A pipe crawler is lowered into shafts by a swinging bow of 8 mm stainless rod. Each end of the bow needs an eye to hang it on the hull; that makes 600 a year.

From the pivot axis, with the bow lying back (x forward, z up):
- Pivot: a shoulder screw, 8 mm diameter, with 8 mm between the hull's lug and the screw's head. The head is 13 mm across.
- Rod: its end face is at x = -40, on the pivot's level and in the middle of the 8 mm gap. The eye is joined to it for good.
- Rest: a 5 mm pin at x = -30, z = -7.5 holds the bow up when it lies back.

The crawler and its load weigh 24 kg. Assume that one eye takes it all, doubled for jerks: 470 N. The eye must swing freely with grit in the joint.

The eye is a flat plate, so it is laser cut from 4 mm stainless 304, which welds to the rod and doesn't rust.

Its hole is 9.5 mm on the 8 mm shoulder, and it has 2 mm free on each side, so grit won't jam it. Round the hole the plate is 18 mm wide. That leaves 8.5 x 4 = 34 mm² in the weakest section, and 470 / 34 = 14 MPa in direct pull.

Behind the hole it narrows to 10 mm. The lower edge is then 5 mm below the axis, exactly at the top of the rest pin.

The square end butts against the rod and is welded all round. The faces meet over only about 30 mm², some 16 MPa in direct pull before any bending, so each welded bow should be proof loaded.

CAD program (build123d, mm):

```python
"""Bail eye, drawn flat: the origin is on the pivot's axis, in the middle of the plate; x is forward, y is up (the brief's z) and z runs along the pivot."""

import math
from functools import cache
from build123d import *

X, Y, Z = Vector(1, 0, 0), Vector(0, 1, 0), Vector(0, 0, 1)
CUT = Mode.SUBTRACT
FOOT = (Align.CENTER, Align.CENTER, Align.MIN)


def spot(x, y, z, way=Z):
    """A place on a face; its z points out of the face."""
    return Plane((x, y, z), x_dir=Y if abs(way.X) > 0.99 else X if abs(way.X) < 0.01 else Y, z_dir=way).location


def outline(points, radius=0):
    """A face through corners (x, y) or (x, y, radius)."""
    corners, ends = [Vector(p[0], p[1]) for p in points], []
    for k, p in enumerate(points):
        r, here = p[2] if len(p) > 2 else radius, corners[k]
        back, on = (corners[k - 1] - here).normalized(), (corners[(k + 1) % len(points)] - here).normalized()
        half = math.radians(back.get_angle(on)) / 2
        reach = r / math.tan(half)
        ends.append((here + back * reach, here + (back + on).normalized() * (r / math.sin(half) - r) if r else None, here + on * reach))
    edges = []
    for (a, middle, b), (following, _, _) in zip(ends, ends[1:] + ends[:1]):
        edges += [Edge.make_three_point_arc(a, middle, b)] if middle else []
        edges += [Edge.make_line(b, following)] if (following - b).length > 1e-6 else []
    return Face(Wire(edges))


def prism(axis, a, b, *faces, mode=Mode.ADD):
    """Extrudes faces from a to b along x (drawn in y, z), y (in x, z) or z (in x, y)."""
    low, high = sorted((a, b))
    plane = {"x": Plane.YZ.offset(low), "y": Plane.XZ.offset(-high), "z": Plane.XY.offset(low)}[axis]
    extrude([plane * face for face in faces], amount=high - low, dir=plane.z_dir, mode=mode)


def rounds(places, d, start, end, mode=Mode.ADD):
    """Cylinders from start to end below each place."""
    with Locations(*[place * Pos(0, 0, -end) for place in places]):
        Cylinder(d / 2, end - start, align=FOOT, mode=mode)


def holes(places, d, start, end):
    rounds(places, d, start, end, CUT)


@cache
def make_bail_eye():
    with BuildPart() as eye:
        prism("z", -2, 2, outline([(-40, -5, 1), (-14, -5, 6), (-6, -9, 6), (9, -9, 8.9), (9, 9, 8.9), (-6, 9, 6), (-14, 5, 6), (-40, 5, 1)]))
        holes([spot(0, 0, 2)], 9.5, 0, 4)
    return eye.part


result = make_bail_eye()
```
